A winch's control pack, about 2 kg, has to sit above the drum. Please design what carries it; 4,000 a year.

Datum is the drum's axis at mid-length: x along it, y to the rear, z up. Two supports end in flat ears with outer faces at x = ±127.5. An M8 screw passes through each ear at y = ±58, z = 60, and can clamp up to 5 mm of your part under its head. Inside 71 mm radius, and over their whole width below z = 45, the supports bulge outward past the ears.

The pack's flat floor rests at z = 93. Ten M5 screws come down through it, at x = ±15 and ±71 with y = -19 and 39, and at x = ±22 with y = 10. Cables leave the floor behind y = 54. Allow ten times the pack's weight for rough tracks. Rain and salt reach everything.

One bent sheet can bridge the drum and use the screws that are already there. I take 3 mm S235, laser-cut, with a shelf on top and a cheek bent down at each end.

The shelf runs from y = -27 to 47. That leaves 5 mm of metal outside the front screw holes and keeps 7 mm clear of the cables. Ten times 2 kg is 200 N. Over a span of 255 mm it bends the shelf by 200 x 255 / 8 = 6,400 N mm, or 67 MPa across a row of holes.

The cheeks lie flat on the ears, with 9 mm holes for the M8 screws. A 72 mm radius cut out of each, and a lower edge at z = 47, clear the supports' bulge. The cheeks are wider than the shelf, so 3 mm reliefs at the ends of each bend keep the sheet from tearing. Each cheek has a sloped front corner and a rear ear 4 mm above the shelf.

Black paint goes on after bending.

The part in CadQuery (millimetres):

```python
"""Control bracket. z = 0 is the drum's axis."""

from math import cos, radians, sin
import cadquery as cq

AXIS = 75
SUPPORT_X = 113.5
EAR_T = 14
EAR_DROP = 45
BOSS_R = 70
TIE_Y = 58
TIE_Z = 60
BRACKET_T, BRACKET_FRONT, BRACKET_REAR, BRACKET_RELIEF = 3, -27, 47, 3
CHEEK_FRONT, CHEEK_REAR, CHEEK_EAR, CHEEK_SLOPE = -68, 72, 4, (12, 6)  # the rear ear's height over the shelf; length and fall of the front corner
BOX_Y = 10
BOX_Z = 168
SOLENOID_X = 43
SOLENOID_Y = 29
SOLENOID_FEET = 28
FUSE_FEET = 22
SOLENOIDS = [(-SOLENOID_X, -SOLENOID_Y), (SOLENOID_X, -SOLENOID_Y), (-SOLENOID_X, SOLENOID_Y), (SOLENOID_X, SOLENOID_Y)]


def polar(radius, angle):
    return radius * cos(radians(angle)), radius * sin(radians(angle))


TIE_HOLES = [(-TIE_Y, TIE_Z), (TIE_Y, TIE_Z)]
TAB_X = SUPPORT_X + EAR_T
TRAY_FEET = [(x + side * SOLENOID_FEET, y) for x, y in SOLENOIDS for side in (-1, 1)] + [(-FUSE_FEET, 0), (FUSE_FEET, 0)]

top = BOX_Z - AXIS

# shelf with the holes for the tray's feet
shelf = cq.Workplane("XY", origin=(0, BRACKET_FRONT, top - BRACKET_T)).box(
    2 * (TAB_X - BRACKET_T), BRACKET_REAR - BRACKET_FRONT, BRACKET_T, centered=(True, False, False)
)
feet = (
    cq.Workplane("XY", origin=(0, BOX_Y, top - BRACKET_T))
    .pushPoints(TRAY_FEET)
    .circle(5.5 / 2)
    .extrude(BRACKET_T)
)
shelf = shelf.cut(feet)

# bend from the shelf down to the cheek
corner = (
    cq.Workplane("XZ", origin=(TAB_X - BRACKET_T, BRACKET_REAR, top - 2 * BRACKET_T))
    .moveTo(BRACKET_T, 0)
    .lineTo(2 * BRACKET_T, 0)
    .threePointArc(polar(2 * BRACKET_T, 45), (0, 2 * BRACKET_T))
    .lineTo(0, BRACKET_T)
    .threePointArc(polar(BRACKET_T, 45), (BRACKET_T, 0))
    .close()
    .extrude(BRACKET_REAR - BRACKET_FRONT)
)

# cheek, cut out round the boss
foot, bend, ear, (run, fall) = EAR_DROP + 2, top - 2 * BRACKET_T, top + CHEEK_EAR, CHEEK_SLOPE
fore, aft = BRACKET_FRONT - BRACKET_RELIEF, BRACKET_REAR + BRACKET_RELIEF
cheek = (
    cq.Workplane("YZ", origin=(TAB_X, 0, 0))
    .polyline([
        (fore, bend), (fore, ear - 1), (CHEEK_FRONT + run, ear), (CHEEK_FRONT, ear - fall), (CHEEK_FRONT, foot),
        (CHEEK_REAR, foot), (CHEEK_REAR, ear), (aft, top), (aft, bend),
    ])
    .close()
    .extrude(BRACKET_T)
)
cheek = cheek.edges("|X and <Z").fillet(5)
cheek = cheek.edges("|X").filter(lambda e: e.Center().z > bend + 1 and fore - 1 < e.Center().y < aft + 1).fillet(2)
cheek = cheek.edges("|X").filter(lambda e: e.Center().z > bend + 1 and abs(e.Center().y) > aft + 5).fillet(6)
openings = (
    cq.Workplane("YZ", origin=(TAB_X, 0, 0))
    .circle(BOSS_R + 2)
    .pushPoints(TIE_HOLES)
    .circle(9 / 2)
    .extrude(BRACKET_T)
)
cheek = cheek.cut(openings)

side = corner.union(cheek)
result = shelf.union(side).union(side.mirror("YZ"))
```
